- This bracket holds up a stern platform on which one person stands, and serves as a tie-down point on the road.
- Datum: the transom's flat aft face and the underside of the platform plate, which meet at a right angle.
- The platform's outer skirt has its inner face 246 mm aft of the transom, and hangs 95 mm below the plate. All three neighbours are welded aluminium, 4 to 5 mm thick.
- Four brackets share the platform, but one may take the whole of a heavy step: 1.5 kN at the outer edge.
- A road strap's hook pulls down and aft with up to 3.5 kN. It needs an eye of at least 30 mm.
- Keep within 240 mm below the plate, as drain outlets stand under the two outer brackets.
- Constant salt spray. 48 are needed each year.

A step at the edge bends the bracket most at the transom, so I make it a tapered web: 210 mm deep there and 60 mm at the skirt. With 1.5 kN at the edge, 6 mm plate stays at or below about 10 MPa along its length, including the section through the eye.

The top edge is 246 mm long and welds along the platform. The tip meets the skirt's inner face, so the skirt is supported too.

The eye is 32 mm across, 50 mm from the transom and 140 mm below the plate. Some 28 mm of metal remains to the sloping edge. At 3.5 kN, tear-out shear is 3,500 / (2 × 28 × 6) = 10 MPa.

It is one flat laser cut in 5052 with no bend, so the same piece serves all four places. It is painted after welding, which also covers the eye's edge.

The model, in CadQuery:

```python
"""Platform knee. Its hole is a tie-down eye.

X runs forward from the inside of the transom, Z up from the underside of the keel:
the transom's aft face is at x = -5, and the underside of the platform plate at z = 555.
"""

import cadquery as cq

BOTTOM_T = 5
SHELL_T = 4
PLATFORM_Z = 560
PLATFORM_X = -255
KNEE_T = 6

top, tip = PLATFORM_Z - BOTTOM_T, PLATFORM_X + SHELL_T

result = (
    cq.Workplane("XZ", origin=(0, -KNEE_T / 2, 0))
    .polyline([(-BOTTOM_T, top), (tip, top), (tip, top - 60), (-30, top - 210), (-BOTTOM_T, top - 210)])
    .close()
    .extrude(-KNEE_T)
    .edges("|Y")
    .edges(cq.selectors.NearestToPointSelector((-30, 0, top - 210)))
    .fillet(15)
    .pushPoints([(-55, top - 140)])
    .hole(32)
)
```
